The battery hull of an underwater vehicle is two aluminium 6061-T6 tubes, 323.9 mm outside, butted end to end. Design the ring inside that seam, which joins the tubes for good, keeps the sea out and stiffens the hull. From the seam, each tube is bored to 306 mm for a depth of 36 mm, with a 1.5 mm lead-in at its mouth; further in, the bore is 303.9 mm. Sea water at 6 MPa reaches the seam from outside, and the inside is dry. A battery tray slides through afterwards, so everything within 143 mm of the axis must stay clear. We need twelve a year, and the shop's lathe swings only 280 mm.

The ring must fill the two bores, seal both and leave the tray its way through. I use 6061-T6 like the tubes, so that all three expand alike. At this diameter it is sawn from tube and milled from each end.

It is 70 mm long, 35 mm into each tube, which stops 1 mm short of each bore's floor. The outside is 305.76 mm, leaving 0.12 mm all round for epoxy. A groove starts 26 mm each side of the seam, so the O-ring lies behind the glue and still seals if the bond leaks. It is 4.8 mm wide and leaves 2.8 mm for 3.53 mm cord, a squeeze of 21%.

The bore is 289.9 mm, 2 mm outside the clear zone in radius. Ring and tube end together make 17 mm of wall, so the mean hoop stress is about 6 × 162/17 = 57 MPa.

The model, in build123d:

```python
"""Frame ring."""

from collections import namedtuple
from build123d import *

DOWN = (0, 0, -1)
PORT = (1, 0, 0)
Via = namedtuple("Via", "u v")  # in an outline: the point that an arc passes through


def grooves(land, root, starts, width):
    return [p for s in starts for p in ((land, s), (root, s), (root, s + width), (land, s + width))]


def shifted(points, by, way=1):
    return [type(p)(p[0], by + way * p[1]) if isinstance(p, Via) else (p[0], by + way * p[1]) for p in points][::way]


HULL_D, HULL_WALL = 323.9, 17  # the wall at the seam, ring and tube end together; the tubes alone have 10
HULL_R = HULL_D / 2
BORE_R = HULL_R - HULL_WALL
GROOVE_DEPTH = 2.8
GROOVE_WIDTH = 4.8
LAP = 35
GLUE_LINE = 0.12
LAP_GROOVE = 26
BARREL_SEAT_R = 153


def lap_outline(seat):
    """The outside of a lap that is bonded in a seat of that radius, from the seam to its tip."""
    land = seat - GLUE_LINE
    return [(land, 0), *grooves(land, seat - GROOVE_DEPTH, [LAP_GROOVE], GROOVE_WIDTH), (land, LAP - 1), (land - 1, LAP)]


BARREL_LAP = lap_outline(BARREL_SEAT_R)
FRAME_RING = [*shifted([*BARREL_LAP[1:], (BORE_R, LAP)], 0, -1), *BARREL_LAP[1:], (BORE_R, LAP)]  # joins the battery's barrels, and stiffens them


def outline(points, plane=Plane.XY):
    """A closed sketch of lines, and of arcs through the Via points."""
    with BuildSketch(plane) as sketch:
        with BuildLine():
            loop = [*points, points[0]]
            for k in range(len(points)):
                if isinstance(loop[k], Via):
                    ThreePointArc(loop[k - 1], tuple(loop[k]), loop[k + 1])
                elif not isinstance(loop[k + 1], Via):
                    Line(loop[k], loop[k + 1])
        make_face()
    return sketch.sketch


def turn_y(points, mode=Mode.ADD):
    revolve(outline(points, Plane((0, 0, 0), x_dir=DOWN, z_dir=PORT)), Axis.Y, mode=mode)


with BuildPart() as ring:
    turn_y(FRAME_RING)

result = ring.part
```
